- Keeps dirt and splash out of a motor's power socket while no plug is in it, and seals the socket's flange to the motor.
- It must not get lost, and a gloved hand must be able to open it.
- Datum: the flat metal seat under the socket, on the socket's axis.
- Socket flange: 40 mm square, corners of 3.5 radius, four M3 screws on a 32 square.
- Body below the flange: 27 across. Shell above it: 38.5 outside, 33 bore, its rim 22 above the flange's underside. The top 5 mm of the bore is free.
- The seat is 42 × 41. In its middle is an opening for the leads, 33 square, with its corners filled to hold the screws.
- Oily coolant, -20 to 40 °C air.
- 6,000 a year.

Lid, strap and gasket are one NBR moulding. The socket's own screws clamp the gasket, so the cap can't be lost and needs no fixing of its own.

The gasket is 40 mm square and 1.5 mm thick, squeezed to 1.25. The lid is 41 mm across. Its hollow plug is 33.6 mm in the 33 mm bore, a grip of 0.3 mm a side over barely 3 mm of its 4 mm depth, as the last 1 mm tapers to lead it in. Its 1.5 mm wall gives way easily. A tab 8 mm wide stands 8.5 mm past the lid for the glove.

The strap is 9 mm wide and 1.5 thick, bowed outwards, and flares into lid and gasket where it would tear first.

The gasket's opening is 31 mm, wider than the socket body needs. The mould's core has to rise through it into the plug, which is 30.6 mm inside. Two slides form the space under the lid.

The part in CadQuery (millimetres):

```python
"""Dust cap. A lid that plugs the power socket, tied by its strap to the gasket under that socket."""

from math import hypot
import cadquery as cq

POWER = dict(flange=40, t=3, screws=32, shell=38.5, bore=33, h=22, rear=27)  # YD32 pattern
CAP_D, CAP_T, CAP_DISH, CAP_PLUG_L, CAP_WALL, CAP_GRIP = 41, 2, 0.6, 4, 1.5, 0.3
CAP_TAB_W, CAP_TAB_END, STRAP_W, STRAP_REACH, CAP_BLEND = 8, 29, 9, 30, 4
CAP_GASKET_T, CAP_GASKET_SET = 1.5, 1.25
M3 = dict(d=3, pitch=0.5, clear=3.4, close=3.2, drill=2.5, tapped=7, drilled=8.5)


def gasket(size, opening):
    return (
        cq.Workplane("XY")
        .box(size["flange"], size["flange"], CAP_GASKET_T, centered=(True, True, False))
        .edges("|Z").fillet(3.5)
        .faces(">Z").workplane(origin=(0, 0, 0)).hole(opening)
        .faces(">Z").workplane(origin=(0, 0, 0))
        .rarray(size["screws"], size["screws"], 2, 2).hole(M3["close"])
    )


CAP_Z = CAP_GASKET_SET + POWER["h"]
CAP_PLUG_R = POWER["bore"] / 2 + CAP_GRIP
CAP_OPENING = 2 * (CAP_PLUG_R - CAP_WALL) + 0.4

top, r, root = CAP_Z + CAP_T, CAP_D / 2, -POWER["flange"] / 2
side = cq.Workplane("XZ", origin=(root, 0, top / 2))
strap = (
    side.ellipse(STRAP_REACH + root, top / 2).extrude(STRAP_W, both=True)
    .cut(side.ellipse(STRAP_REACH + root - CAP_WALL, top / 2 - CAP_WALL).extrude(STRAP_W, both=True))
    .cut(cq.Workplane("XY", origin=(root, 0, top / 2)).box(CAP_D, CAP_D, CAP_D, centered=(False, True, True)))
)
plan = (
    cq.Workplane("XY").circle(r).extrude(top)
    .union(cq.Workplane("XY").center(CAP_TAB_END - CAP_TAB_W, 0).slot2D(2 * CAP_TAB_W, CAP_TAB_W).extrude(top))
    .union(cq.Workplane("XY", origin=(-STRAP_REACH - 1, 0, 0)).box(STRAP_REACH + 1, STRAP_W, top, centered=(False, True, False)))
    .edges("|Z").filter(lambda e: abs(hypot(e.Center().x, e.Center().y) - r) < 0.01)
    .fillet(CAP_BLEND)
)

# The strap flares into lid and gasket, and the tab into the lid
rim = (
    cq.Workplane("XY", origin=(root, 0, top - CAP_WALL))
    .box(CAP_TAB_END - root, CAP_D, CAP_WALL, centered=(False, True, False))
    .cut(cq.Workplane("XY").circle(r - 1).extrude(top + 1))
)
inside, dish = CAP_PLUG_R - CAP_WALL, top - CAP_DISH
lid = (
    cq.Workplane("XZ")
    .polyline([(0, CAP_Z), (inside, CAP_Z), (inside, CAP_Z - CAP_PLUG_L), (CAP_PLUG_R - 0.6, CAP_Z - CAP_PLUG_L),
               (CAP_PLUG_R, CAP_Z - CAP_PLUG_L + 1), (CAP_PLUG_R, CAP_Z), (r, CAP_Z), (r, top),
               (r - 3, top), (r - 3.5, dish), (r - 5.5, dish), (r - 6, top - CAP_DISH / 3), (0, top - CAP_DISH / 3)])
    .close()
    .revolve(360, (0, 0, 0), (0, 1, 0))
)
cap = strap.union(rim).intersect(plan).union(gasket(POWER, CAP_OPENING)).union(lid)

result = cap
```
